An electric push rod moves a robot's charging contacts in and out. This part holds the rod's fixed end.

- It stands on a flat aluminium bed, 30 mm wide, whose top is the datum. The eye's hole lies over the bed's middle line, 12 mm from the bed's end, and the push rod leads away from that end.
- The push rod's eye is 10 mm thick with a 6.2 mm hole. Its middle lies 37 mm above the bed, and the hole is upright. The rod's gear case begins 12 mm from the hole's axis and reaches 16 mm below the eye's middle.
- The rod pushes and pulls along the bed with 150 N, 200 N at its peak.
- The eye must come off from above with a screwdriver or key when the push rod is replaced.
- The place is inside a ventilated outdoor body, so damp but not wet.
- 120 are needed a year.

The eye's underside is 37 - 5 = 32 mm above the bed, so the part is a plain post 32 mm high. I turn it from 20 mm round bar: face, drill, tap and part off in one chucking.

At its peak the rod bends the post with 200 N × 37 mm = 7.4 N m. A 20 mm round has a section modulus of 785 mm³, so the foot sees 9.4 MPa. That is low even for 6061 softened by welding. The diameter also clears the gear case by 2 mm, and leaves 5 mm of bed on each side for the weld bead. Toward the bed's end only 2 mm is left, so a 3 mm fillet runs round the other three quarters of the foot and leaves that one open. Its throat of 2.1 mm gives the bead a section modulus of about 300 mm³, so it sees 25 MPa at the peak, which is still low.

An M6 thread, 13 mm deep, opens at the top. A 20 mm screw passes the 10 mm eye and has 10 mm in the thread. The drilled hole stops 16 mm above the bed, so the welded foot stays solid.

The part in FreeCAD (millimetres):

```python
"""Rod anchor."""

import math
import FreeCAD as App
import Part
from FreeCAD import Vector

CHARGER_Z = 288
FLOOR_Z = 223
FLOOR_T = 2
FLOOR_TOP = FLOOR_Z + FLOOR_T
TUBE = 20
RAIL_TOP = FLOOR_TOP + TUBE
BED_T = 6
BED_Z = RAIL_TOP + BED_T
EYE_T = 10
PITCH = {2.5: 0.45, 3: 0.5, 4: 0.7, 5: 0.8, 6: 1, 8: 1.25, 10: 1.5}


def rod(d, z0, z1):
    return Part.makeCylinder(d / 2, abs(z1 - z0), Vector(0, 0, min(z0, z1)))


def tapped(shape, m, z0, z1):
    """A blind thread from z0 to z1, drilled three pitches deeper."""
    shape = shape.cut(rod(m, z0, z1))
    return shape.cut(rod(m - PITCH[m], z1, z1 + math.copysign(3 * PITCH[m], z1 - z0)))


height = CHARGER_Z - EYE_T / 2 - BED_Z
p = rod(20, 0, height)
p = tapped(p, 6, height, height - 13)

result = p
Part.show(result)
```
